A lead screw in a small pipe robot pushes against a ball bearing, but its own shoulder is too narrow to bear on the bearing directly. A ring is wanted to carry that push across. With the bearing's front face as datum, the screw has a 3.98 mm journal and a 4.7 mm shoulder 3 mm ahead. The bearing's inner ring is 4 mm in the bore and 6.9 mm outside. Its stationary flange, 15 mm across, lies level with the inner ring, and nothing that turns may touch it. The thrust reaches 230 N at about 120 rpm. The ring turns with the screw and is never adjusted. The yearly need is six.

The screw's shoulder touches only a narrow annulus between 4.0 and 4.7 mm, about 4.8 mm². At 230 N that is 48 MPa, which C45 steel takes without being hardened. The collar is turned and reamed in one holding, so that its face is square to the 4 mm bore, and then blackened.

On the bearing's side a land 6.2 mm across stands 0.4 mm proud. It stays within the 6.9 mm inner ring and holds the rest of the collar clear of the stationary flange. The length of 3 mm fills the space up to the shoulder. The body is 11 mm across. Retaining compound on the journal makes the collar turn with the screw.

The model, in CadQuery:

```python
"""Thrust collar. It passes the lead screw's thrust to the inner ring of the ball bearing, whose front face is z = 0."""

import cadquery as cq

EDGE = 0.1  # chamfer on the turned ends
JOURNAL = 4
THRUST_COLLAR_D, THRUST_COLLAR_L, THRUST_LAND = 11, 3, 6.2
THRUST_LAND_L = 0.4

collar = (
    cq.Workplane("XY")
    .circle(THRUST_LAND / 2)
    .extrude(THRUST_LAND_L)
    .faces("<Z")
    .edges()
    .chamfer(EDGE)
    .faces(">Z")
    .workplane()
    .circle(THRUST_COLLAR_D / 2)
    .extrude(THRUST_COLLAR_L - THRUST_LAND_L)
    .faces(">Z")
    .edges()
    .chamfer(EDGE)
    .faces(">Z")
    .workplane()
    .hole(JOURNAL)
)

result = collar
```
